Clippings and stones from a mower's blade must be kept out of the belt drive above it, which is reached through an opening in the deck's roof; the cover for that opening is removed for each belt change, and 800 are needed a year. From the crankshaft's axis, x forward, the opening runs from x -245 to 120 and to y ±104, and the roof has 6.6 mm holes at x -220 and 95, y ±142. A 42 mm tube on the crankshaft passes down through the cover at 3,000 rpm to a 90 mm flange that carries the blade, the lowest screw head of the drive ends 3.4 mm above the roof's underside, and the blade's highest point sweeps 42 mm below that underside.

With only 3.4 mm above it and a blade below, the guard is best flat, lying against the roof's underside. A flat sheet also gives wet grass no corner to build up in, and needs no folding.

It measures 395 x 308 mm. That overlaps the opening by 15 mm at the ends and 50 mm at the sides, where it has to reach out to the bolts and leave 12 mm beyond their centres. The corners are rounded at 20 mm.

The tube gets a 48 mm hole. The 3 mm gap all round takes up the play of four 6.6 mm bolt holes and lets little through. The 90 mm flange can't pass this hole, so the blade and the tube come off before the guard. The endless belt has to come off over the crankshaft's end too. At 612 mm round it slips over the flange, which is 283 mm round, but not over the 550 mm blade, so the tube comes off only for the guard's sake. A guard in two halves would spare that, but the tube hangs on one central bolt, and a single sheet has no seam to let grass in, so I keep it in one piece.

I use 2 mm DC01, laser cut and powder coated. It weighs 1.9 kg, so one hand can hold it up while the bolts go in.

The model, in build123d:

```python
"""Belt guard."""

from build123d import *

COVER_T = 2
CLEAR = {3: 3.4, 4: 4.5, 5: 5.5, 6: 6.6, 8: 9, 10: 10.5, 12: 13}  # holes for bolts
OPENING_X = (-245, 120)
GUARD_BOLTS = [(x, y) for x in (-220, 95) for y in (-142, 142)]
ADAPTER_D = 42

with BuildPart() as guard:
    with BuildSketch():
        with Locations((sum(OPENING_X) / 2, 0)):
            RectangleRounded(OPENING_X[1] - OPENING_X[0] + 30, 2 * GUARD_BOLTS[1][1] + 24, 20)
        Circle(ADAPTER_D / 2 + 3, mode=Mode.SUBTRACT)
        with Locations(*GUARD_BOLTS):
            Circle(CLEAR[6] / 2, mode=Mode.SUBTRACT)
    extrude(amount=COVER_T)

result = guard.part
```
